The hydraulic cylinder that raises a lifter's boom stands on this pivot pin, low in the chassis.

- Two keels, each 15 mm thick, have outer faces 170 mm apart and holes of 30.2 mm.
- The cylinder's eye between them is 139 mm wide, with a lined bore of 30.05 mm. It rocks through less than 9°.
- One keel's outer face has an M6 thread 23 mm below the pin's centre, to stop the pin turning.
- The far end is closed by a 6 mm cap with an M8 screw.
- A battery stands 25.5 mm outside each keel, its top 2 mm below the pin's centre.
- At the relief pressure the cylinder pushes with 43.6 kN.
- Mud and water reach it. It must come out for service from one side.
- 60 a year.

Only the cylinder's lining should wear, so the pin has to stand still and stay smooth. It is turned from 42CrMo4 and chromed, 29.94 mm in diameter, which slides into the 30.05 mm eye.

Shear and bearing are slight: each of two sections takes 21.8 kN, and the weaker one, 654 mm² round the end thread, sees 33 MPa in shear, and each 15 mm keel sees 49 MPa of bearing pressure. Bending governs: with the load spread evenly along the eye, each 21.8 kN has a lever of 77.5 - 34.75 = 42.75 mm, and the 932 N m at the pin's middle make 354 MPa. Quenched and tempered 42CrMo4 yields at 650 MPa in bar wide enough for the head, 1.8 times as much, so the pin must be made from bar in that state.

The head is 60 mm across and 6 mm thick. That is wide enough for a 6.6 mm hole 23 mm off centre, through which the M6 screw holds the pin against turning. The shank is 170.7 mm long, so the cap tightens on the pin and leaves 0.7 mm of play instead of squeezing the keels together.

The end has an M8 thread and a 1 mm chamfer to lead it through the holes. With the boom propped, the cylinder's pressure let off, both batteries out, and screws and cap off, the pin draws out on the head's side.

CAD program (OpenSCAD, mm):

```openscad
// Lift base pin, drawn along Z from the head's inner face; -Y points down once it is fitted.

$fn = 96;

BEAM_Y = 70;
BEAM_T = 15;
CAP_T = 6;
KEEPER = [60, 23];  // a pin that is a pivot has a screw through its head: the head's diameter, the screw's radius
END_PLAY = 0.7;

d = 30;
grip = 2 * (BEAM_Y + BEAM_T);

r = d / 2 - 0.03;
end = grip + END_PLAY;
head = KEEPER[0] / 2;
chamfer = 1;
bore_r = 4;
bore_depth = 18;
screw_d = 6.6;
eps = 0.01;

difference() {
    rotate_extrude()
        polygon([
            [0, -CAP_T],
            [head - chamfer, -CAP_T],
            [head, -CAP_T + chamfer],
            [head, 0],
            [r, 0],
            [r, end - chamfer],
            [r - chamfer, end],
            [bore_r, end],
            [bore_r, end - bore_depth],
            [0, end - bore_depth]
        ]);

    translate([0, -KEEPER[1], -CAP_T - eps])
        cylinder(d = screw_d, h = CAP_T + 2 * eps);
}
```
